A decorative lamp needs one closed nut for two jobs, 400 pieces a year at four to a lamp. Three sit on the leg tips as ornaments, on faces 18 mm across from which an M6 x 1 stud stands out 5 mm. The fourth hangs beneath the deck, where the same length of stud comes through a 6.6 mm hole and the nut draws an ornament's pedestal down; a leg passes 18 mm below the deck at that place. Loads are those of finger tightening with threadlocker, and the stud's end must not show.

One shape has to look finished on a leg tip and also pull a stud tight under the deck. I turn it from brass C360 bar and lacquer it bright.

It is a plain drum, 15.5 mm across and 10 mm high, with softened edges. On the 18 mm leg face it leaves a narrow step all round; below the deck it covers the 6.6 mm hole with over 4 mm of bearing on each side and stays well clear of the leg. Finger tightening needs no flats, so the side stays smooth.

The hole is blind, to hide the stud. It is drilled short, then finished flat at 9 mm with a 5 mm end mill, which leaves a 1 mm top; a drill taken to full width at that depth would break through, as its point is 1.5 mm long. The hole is threaded M6 for 7.5 mm. The last 1.5 mm, one and a half pitches, is room for the tap's lead. The stud enters 5 mm, so the nut always seats on its face before the stud reaches the end of the thread.

The model, in CadQuery:

```python
"""Cap nut."""

import cadquery as cq

STUD_D = 6
STUD_PITCH = 1
NUT_D = 15.5
NUT_H = 10
NUT_HOLE = 9
NUT_TAP = 7.5

nut = (
    cq.Workplane("XY")
    .circle(NUT_D / 2)
    .extrude(NUT_H)
    .faces("<Z").edges().chamfer(0.4)
    .faces(">Z").edges().fillet(0.6)
)
nut = nut.cut(cq.Workplane("XY").circle((STUD_D - STUD_PITCH) / 2).extrude(NUT_HOLE))
nut = nut.cut(cq.Workplane("XY").circle(STUD_D / 2).extrude(NUT_TAP))

result = nut
```
